Our mower raises its cutting deck with one electric actuator a side. Each pushes a bolt held between two plates, and yours is the outer one.

From the pivot, in a straight line up the lever: the pivot itself is a flanged bush, 14 mm outside, with 6 mm of length below its flange. At 62 mm comes the actuator's M10 bolt. At 114 mm a cross shaft, 21.3 mm in diameter, is fixed in the lever and ties both sides together. The lever swings from 31 degrees behind upright to 17 degrees in front. The actuator stands a little nearer to it than to the inner plate, so it takes 850 N of the 1,500 N, square to the lever at its worst. Outdoors, with grit about; 1,000 a year.

All three joints lie in one plane, so a flat plate does the job. I take 6 mm S235, which matches the bush's length and welds to the cross shaft.

With 850 N at the bolt, the shaft holds back 850 x 62 / 114 = 462 N. That bends the lever by 24 N m at the bolt hole. There the plate is 27 mm wide less a 10.3 mm hole, with a section modulus of 688 mm3, so the stress is 35 MPa.

The outline follows the joints: a broad foot round the bush, a 24 mm waist above the bolt, and a 16 mm radius round the shaft's 21.6 mm hole. It is laser cut. Welding pulls the plate about, so the bush's seat is reamed afterwards, in line with its partner.

The part in CadQuery (millimetres):

```python
"""Lift lever."""

import math
import cadquery as cq

BAR = 6
LEVER_PIN = 62
LEVER_TOP = 114
BUSH = (12, 14, 7, 20, 1)  # dry flanged bush: bore, outside, length, flange, wall
CROSS_SHAFT_D = 21.3


def polar(u, v, r, degrees):
    return (u + r * math.cos(math.radians(degrees)), v + r * math.sin(math.radians(degrees)))


def wrap(sketch, *circles):
    """A taut wire anticlockwise round circles (u, v, radius); a negative radius is a hollow."""
    normals = [
        math.degrees(math.atan2(b[1] - a[1], b[0] - a[0]) - math.acos((a[2] - b[2]) / math.dist(a[:2], b[:2])))
        for a, b in zip(circles, [*circles[1:], circles[0]])
    ]
    for k, (u, v, r) in enumerate(circles):
        sweep_angle = (normals[k] - normals[k - 1]) % (360 if r > 0 else -360)
        start, middle, end = [polar(u, v, r, normals[k - 1] + sweep_angle * f) for f in (0, 0.5, 1)]
        sketch = sketch.lineTo(*start) if k else sketch.moveTo(*start)
        sketch = sketch.threePointArc(middle, end)
    return sketch.close()


lever = wrap(
    cq.Workplane("XZ"),
    (17, -11, 5), (32, 76, -20), (0, LEVER_TOP, 16), (-32, 76, -20), (-17, -11, 5),
)
for d, z in ((BUSH[1], 0), (10.3, LEVER_PIN), (CROSS_SHAFT_D + 0.3, LEVER_TOP)):
    lever = lever.moveTo(0, z).circle(d / 2)
lever = lever.extrude(BAR / 2, both=True)

result = lever
```
